An upright vessel takes oil mist out of compressed helium, and this part is its wall between two end discs, whose spigots enter it by 3 mm. Measured up from the lower disc's shoulder, a filter element 64 mm across stands from 35 to 233 mm, held between caps 66 mm across and 2 mm thick; a 6.35 mm oil pipe runs beside it, 40 mm off the axis. Gas leaves the element outward at 0.41 L/s and rises, while oil gathers below. A pipe above limits the length to 290 mm, and the foot below is 104 mm wide. Pressure reaches 26.4 bar, the inside stays uncoated, and 300 are needed a year.

Pressure calls for a round wall, and ready-made tube gives one with no more work than two saw cuts. I take four-inch tube, 101.6 x 2 mm, which just fits on the foot.

Its 97.6 mm bore leaves the oil pipe 3.8 mm from the element's caps and 5.6 mm from the wall. Round the element 4,230 mm² stays open, so the gas rises at only 0.1 m/s and drops can fall out of it.

At 270 mm long, it leaves 30 mm under the lower cap for oil to gather away from the element, and 32 mm over the upper cap for gas to reach the outlet.

The hoop stress is 2.64 MPa × 97.6 / (2 × 2) = 64 MPa, under a third of the yield of 304. Stainless steel welds cleanly to the end discs and needs no coat inside, so no rust or paint can get into the helium.

The model, in build123d:

```python
"""Separator shell."""

from build123d import *

VESSEL_WALL = 2
SEPARATOR_R = 50.8
SEPARATOR_L = 270


def rod(d, z0, z1, places=((0, 0),), mode=Mode.ADD):
    with Locations(*places), Locations((0, 0, (z0 + z1) / 2)):
        Cylinder(d / 2, abs(z1 - z0), mode=mode)


def bore(d, z0, z1, places=((0, 0),)):
    rod(d, z0, z1, places, Mode.SUBTRACT)


outside = 2 * SEPARATOR_R
inside = 2 * (SEPARATOR_R - VESSEL_WALL)
height = SEPARATOR_L

with BuildPart() as part:
    rod(outside, 0, height)
    if inside:
        bore(inside, 0, height)

result = part.part
```
